The plastic cover over a servo motor's encoder must keep out dust and splashes (IP54) where it meets a painted aluminium end plate.

- The two faces stand 0.5 mm apart when the screws are tight.
- The cover's outline, all of it backed by the plate: 80 mm square, with the corners cut away beyond 26.5 mm from each centreline, and a hood on top that rises 59 mm above the axis between 8.5 and 26.5 mm sideways.
- The cover's wall, which does the pressing, is 2 mm thick, and solid round each screw.
- The encoder stands in a 66 mm round recess on the axis and needs all of it free.
- Four M3 screws pass through at (-19, 34.5) and at each quarter turn.
- Oil mist and 3,000 pieces a year are to be expected.

Both faces are flat, so a flat gasket will do, and a steel-rule die cuts it from sheet in one stroke. NBR stands oil mist.

The sheet is 0.6 mm thick. In a gap of 0.5 mm it is squeezed by 17%, enough to follow the paint and the moulded edge without bowing the plastic cover between its screws.

Between the screws only the outer 1.8 mm of the rubber is pressed, but a strip that narrow would stretch and slip as the cover goes on. I let the rubber run inward to the 66 mm opening. That leaves over 6 mm at the narrowest places, and the piece lies flat by itself. The four 3.4 mm screw holes fall inside this width and hold it in position.

The outline stays 0.2 mm inside the cover's edge, so the squeezed edge doesn't stand out.

The part in build123d (millimetres):

```python
"""Encoder gasket."""

import math
from build123d import *

CLEARANCE = {2: 2.4, 3: 3.4, 4: 4.5, 5: 5.5, 6: 6.6}


def polar(r, degrees, about=(0, 0)):
    return (about[0] + r * math.cos(math.radians(degrees)), about[1] + r * math.sin(math.radians(degrees)))


def bearing_of(a, b):
    return math.degrees(math.atan2(b[1] - a[1], b[0] - a[0]))


MOTOR_SIDE = 80
GROOVE_EDGE, CORNER_GROOVE_R = 26.5, 5.5  # the cut-away corners: distance from each centreline, and inner radius
CAP_SCREW_AT = (-19, 34.5)
ENCODER_ROOM_R = 33
GASKET_T = 0.6
HOOD_X = 17.5
HOOD_TOP = 59
CAP_SCREWS = [polar(math.hypot(*CAP_SCREW_AT), bearing_of((0, 0), CAP_SCREW_AT) + 90 * k) for k in range(4)]


def motor_outline(inset=0, hood=False):
    """The cover's outline, drawn in by the inset: a square with its corners cut away, and the hood if asked for."""
    with BuildSketch() as outline:
        Rectangle(MOTOR_SIDE - 2 * inset, MOTOR_SIDE - 2 * inset)
        with GridLocations(2 * GROOVE_EDGE + MOTOR_SIDE / 2, 2 * GROOVE_EDGE + MOTOR_SIDE / 2, 2, 2):
            RectangleRounded(MOTOR_SIDE / 2 + 2 * inset, MOTOR_SIDE / 2 + 2 * inset, CORNER_GROOVE_R + inset, mode=Mode.SUBTRACT)
        edges = [v for v in outline.vertices() if max(abs(v.X), abs(v.Y)) > MOTOR_SIDE / 2 - inset - 0.01]
        if hood:
            left, right = 2 * HOOD_X - GROOVE_EDGE + inset, GROOVE_EDGE - inset
            with Locations(((left + right) / 2, HOOD_TOP - inset)):
                Rectangle(right - left, HOOD_TOP - MOTOR_SIDE / 2 + 2, align=(Align.CENTER, Align.MAX))
            fillet(outline.vertices().group_by(Axis.Y)[-1], 5 - inset)
            edges = [v for v in outline.vertices() if abs(max(abs(v.X), abs(v.Y)) - MOTOR_SIDE / 2 + inset) < 0.01 and not (v.Y > 0 and abs(v.X - right) < 0.01)]
        fillet(edges, 1.2)
    return outline.sketch


def cap_gasket_outline():
    with BuildSketch() as gasket:
        add(motor_outline(0.2, hood=True))
        Circle(ENCODER_ROOM_R, mode=Mode.SUBTRACT)
        with Locations(*CAP_SCREWS):
            Circle(CLEARANCE[3] / 2, mode=Mode.SUBTRACT)
    return gasket.sketch


with BuildPart() as gasket:
    extrude(cap_gasket_outline(), amount=GASKET_T)

result = gasket.part
```
